Design the shaft between an underwater thruster's gear motor and its propeller. It carries 7 N m at the peak and 300 N of thrust either way. Datum: the bearing's propeller-side face, z = 0, plus toward the motor.

- Ball bearing 12 x 28 x 8 at z = 0 to 8. It is fitted from the propeller's end and must pass the seals' track unharmed.
- Two lip seals 11 x 22 x 7, z = -19 to -5, with sea water outside and oil inside.
- Propeller: bore 11.3 mm from z = -21 to -48, driven by a 4 x 24 pin at z = -24, and held by an M5 screw into the shaft's end.
- Motor shaft: 10 mm, reaching from z = 32 down to z = 12, with a 3 mm key from z = 15 to 28. The motor's fixed pilot surrounds it closely from z = 32 down to z = 29.
- A fixed tube of 24 mm bore surrounds the shaft from z = 8 to 29.

Seventy-two a year.

Sea water on one end settles the material: stainless 316, turned, with the seals' track and the bearing's seat ground.

Plain 316 is too soft for the seals' track: annealed, it has some 200 HV, and lip seals ask for about 45 HRC, or 450 HV. Lips and sand would groove it until it leaks. So the shaft is carburised at low temperature after grinding, at least 0.02 mm deep, which gives its skin some 1000 HV and keeps the sizes and the resistance to sea water. Holes, thread and keyway are cut before, and nothing is ground after, as that would take the thin skin off again.

The track is 11 mm and the seat 12.01 mm, so the bearing slides clear over the track before it presses on. A circlip in front of the bearing takes thrust toward the motor, and a 17 mm shoulder behind it takes the reverse.

The motor's end is a 20 mm sleeve with a blind 10 mm bore and a keyway. It leaves 2 mm to the fixed tube and 3.6 mm of wall over the keyway. A cross hole ends the keyway.

The 4 mm pin goes through a reamed hole. At the peak it is sheared by 7 / 0.011 = 636 N at each side, 51 MPa. The tip has an M5 thread 9 mm deep, which ends well short of the pin.

CAD program (CadQuery, mm):

```python
"""Propeller shaft. z = 0 lies 2 mm from the brief's datum, toward the motor: the bearing's propeller-side face is at z = -2 here. The bearing passes clear over the seals' track. Track and seat are ground, and stock is what they have on the diameter before. The finished shaft is carburised at low temperature, at least 0.02 mm deep, for the seals."""

import cadquery as cq

PROP_BACK = -54
PROP_FRONT = -23
BEARING_FIT = 0.01
PITCH = {2.5: 0.45, 3: 0.5, 4: 0.7, 5: 0.8, 6: 1, 8: 1.25, 10: 1.5, 12: 1.75}


def section(points):
    """Half of a turned piece's section, from (diameter, z)."""
    return cq.Workplane("XZ").polyline([(d / 2, z) for d, z in points]).close()


def tap(point, d, depth):
    """What a tapped hole along +z takes away."""
    plane = cq.Workplane("XY", origin=point)
    thread = plane.circle(d / 2).extrude(depth)
    drilled = plane.circle((d - PITCH[d]) / 2).extrude(depth + 2.5 * PITCH[d])
    return thread.union(drilled)


PROP_PIN_Z = PROP_FRONT - 3
SEAL_TRACK_D = 11
PROP_SHAFT_END, PROP_BEARING_Z, COUPLING, KEY_W, KEY_R, KEYWAY_Z = PROP_BACK + 4, -2, (9, 26), 3, 6.2, 13
SEAL_TRACK_END, PROP_SEAT_D = PROP_BEARING_Z - 3, 12 + BEARING_FIT
stock = 0

track, seat, ring, (floor, end) = SEAL_TRACK_D + stock, PROP_SEAT_D + stock, PROP_BEARING_Z, COUPLING

tip = [(0, PROP_SHAFT_END), (track - 1, PROP_SHAFT_END), (track, PROP_SHAFT_END + 1), (track, SEAL_TRACK_END - 1)]
clip = [(seat, SEAL_TRACK_END), (seat, ring - 1.1), (11.5, ring - 1.1), (11.5, ring), (seat, ring)]
sleeve = [(17, ring + 8), (17, ring + 9), (20, ring + 10), (20, end), (11, end), (10, end - 0.5), (10, floor), (0, floor)]
shaft = section([*tip, *clip, (seat, ring + 8), *sleeve]).revolve(360, (0, 0, 0), (0, 1, 0))

# keyway, DIN 6885
keyway = cq.Workplane("XY", origin=(0, 0, KEYWAY_Z)).box(KEY_R + 0.2, KEY_W, end, centered=(False, True, False))
keyway_end = cq.Workplane("YZ", origin=(0, 0, KEYWAY_Z)).circle(4 / 2).extrude(12)  # ends the keyway
pin_hole = cq.Workplane("YZ", origin=(0, 0, PROP_PIN_Z)).circle(4 / 2).extrude(SEAL_TRACK_D, both=True)

result = (
    shaft.cut(keyway)
    .cut(keyway_end)
    .cut(pin_hole)
    .cut(tap((0, 0, PROP_SHAFT_END), 5, 9))
)
```
